This is the small window over the status light on the glass side of a window cleaning robot. It hides the electronics, but must pass the infrared of a hand remote to a receiver behind it.

Take the window's centre as datum. It lies in a recess 27.3 x 9.5 mm and 1 mm deep, with corners of 1.1 radius. Under it the floor has a slot 24 x 4.1 mm with round ends. A white light bar, 14 x 4 mm with round ends, comes up through the middle and must show. The receiver looks through the slot beside the bar's end. A screw well, 6.6 mm across at its mouth, lies 6.6 mm from the centre, across the long side, and a screwdriver must pass. The discs don't reach this spot. Spray and cleaner do. We need 50,000 a year.

Polycarbonate smoked with an infrared-passing dye looks dark from outside and still lets the remote through, so one pane does both jobs. Carbon black would block the remote. Ammonia attacks polycarbonate, so the robot's manual must rule out cleaners that contain it. It is injection moulded as a flat plate of 27 x 9.2 x 1.2 mm, which leaves 0.15 mm all round in the recess. It stands 0.2 mm proud of the floor.

The opening for the light bar is 14.1 x 4.1 mm, close enough to leave no visible gap. It isn't tight by itself, though: 0.05 mm a side lets spray creep into the slot and on to the electronics. So once bar and pane are in place, this gap is filled all round with a clear light-curing glue made for polycarbonate. The dark pane shades the gap, so I chose a grade that cures in violet light of 405 nm, which also comes in through the white bar. Beyond the floor's slot the pane keeps a seat of 1.5 mm at each end and about 2.5 mm along the sides, enough for an unbroken line of glue that keeps spray out at the pane's edge. No curing light gets through the pane, so this glue is a two-part polyurethane.

The screw well would overlap the long edge. I cut a round bite of 3.3 mm radius about the well's axis, in line with its mouth. It goes 1.3 mm into the pane and stays 1.25 mm clear of the light bar's opening. The seat is only 1.25 mm wide there too, so the line of glue must be kept fine and out of the well. The model below is the bare pane; both glues go on at assembly.

CAD program (FreeCAD, mm):

```python
"""Window. Smoked pane that passes the remote's infrared."""

import FreeCAD as App
import Part
from FreeCAD import Vector

LIGHT_Y = 59.8
WINDOW_L = 27
WINDOW_W = 9.2
WINDOW_T = 1.2
BAR_L = 14
BAR_W = 4
TOWER_BORE = 6
WAIST_TOWER = (0, 53.2)

window = Part.makeBox(WINDOW_L, WINDOW_W, WINDOW_T, Vector(-WINDOW_L / 2, -WINDOW_W / 2, 0))
corners = [e for e in window.Edges if abs(e.BoundBox.ZLength - WINDOW_T) < 0.01]
window = window.makeFillet(1, corners)

# the gap round the light bar is filled with glue at assembly
r = (BAR_W + 0.1) / 2
x = (BAR_L + 0.1) / 2 - r
slot = Part.Wire([
    Part.LineSegment(Vector(-x, -r, 0), Vector(x, -r, 0)).toShape(),
    Part.Arc(Vector(x, -r, 0), Vector(x + r, 0, 0), Vector(x, r, 0)).toShape(),
    Part.LineSegment(Vector(x, r, 0), Vector(-x, r, 0)).toShape(),
    Part.Arc(Vector(-x, r, 0), Vector(-x - r, 0, 0), Vector(-x, -r, 0)).toShape(),
])
window = window.cut(Part.Face(slot).extrude(Vector(0, 0, WINDOW_T)))

tower = Part.makeCylinder(TOWER_BORE / 2 + 0.3, WINDOW_T, Vector(0, WAIST_TOWER[1] - LIGHT_Y, 0))
window = window.cut(tower)

result = window
Part.show(result)
```
